Needed 4,000 times a year, this is the pivot of a suspension arm in an indoor robot. Two 3 mm steel plates stand with their inner faces 47 mm apart and have 12 mm holes in line; between them the arm swings about 6 degrees each way on two plain polymer bushes of 12 mm bore, whose middles are 34 mm apart. The wheel stands to one side of the arm, so a knock with a sideways shove twists it with up to 65 N m across the pivot, on top of 300 N of plain load, and the pivot goes in from the wheel's side and must come out again for service, with 25 mm free beyond the far plate. On the wheel's side a post of the frame stands in line with the pivot, 34 mm outside the near plate; it is fitted after the pivot, and its ends sit in the frame's lower and upper plates.

Twisting is the case that counts. The plates' middles are 50 mm apart and answer 65 N m with 1,300 N each, plus 150 N of plain load, 8 mm from the middle of a bush. That bends the pin with 11.6 N m, and 11,600 / 168 mm³ gives 69 MPa, low for any steel. So I choose the steel for quick turning, 11SMnPb30, and blacken it against rust.

The shank is 11.95 mm, which slides through plates and bushes by hand. A head of 16 mm diameter and 2 mm height stops it at the near plate. Beyond the far one, a groove 9 mm in diameter and 1.2 mm wide takes a standard E-clip, with 0.6 mm of end play over the 53 mm grip. Another 2.4 mm of shank backs the groove, and a 0.5 mm chamfer helps the tip through the bushes. With its head the pin is 59 mm long, 25 mm more than the room before the post, so it can't be drawn with the frame together: for service the frame's upper plate must be lifted and the post taken out first.

The part in build123d (millimetres):

```python
"""Pivot pin."""

from build123d import *

PLATE_T = 3
PIVOT_D = 12
STRUT_PIN_D = 8
CLEVIS_W = 20
CHEEK_GAP = 47


def half_section(points):
    """Half the section of a turned piece, from radii and heights."""
    with BuildSketch(Plane.XZ) as section:
        Polygon(*points, align=None)
    return section.sketch


LEAD_IN = 0.5
CHEEK_SPAN = CHEEK_GAP + 2 * PLATE_T
PINS = {"pivot": (PIVOT_D, CHEEK_SPAN, 9, 1.1), "strut": (STRUT_PIN_D, CHEEK_SPAN, 6, 0.7), "clevis": (STRUT_PIN_D, CLEVIS_W, 6, 0.7)}  # diameter, grip, DIN 6799 groove and clip
PIN_HEAD = 2
PIN_PLAY = 0.6


def pin_profile(kind):
    """From the tip to the head, whose underside lies at z = 0."""
    d, grip, groove, clip = PINS[kind]
    r, neck = d / 2 - 0.025, -grip - PIN_PLAY
    tip = neck - clip - 2.5
    return [(0, tip), (r - LEAD_IN, tip), (r, tip + LEAD_IN), (r, neck - clip - 0.1), (groove / 2, neck - clip - 0.1), (groove / 2, neck), (r, neck), (r, 0), (d / 2 + 2, 0), (d / 2 + 2, PIN_HEAD), (0, PIN_HEAD)]


kind = "pivot"

with BuildPart() as pin:
    revolve(half_section(pin_profile(kind)))

result = pin.part
```
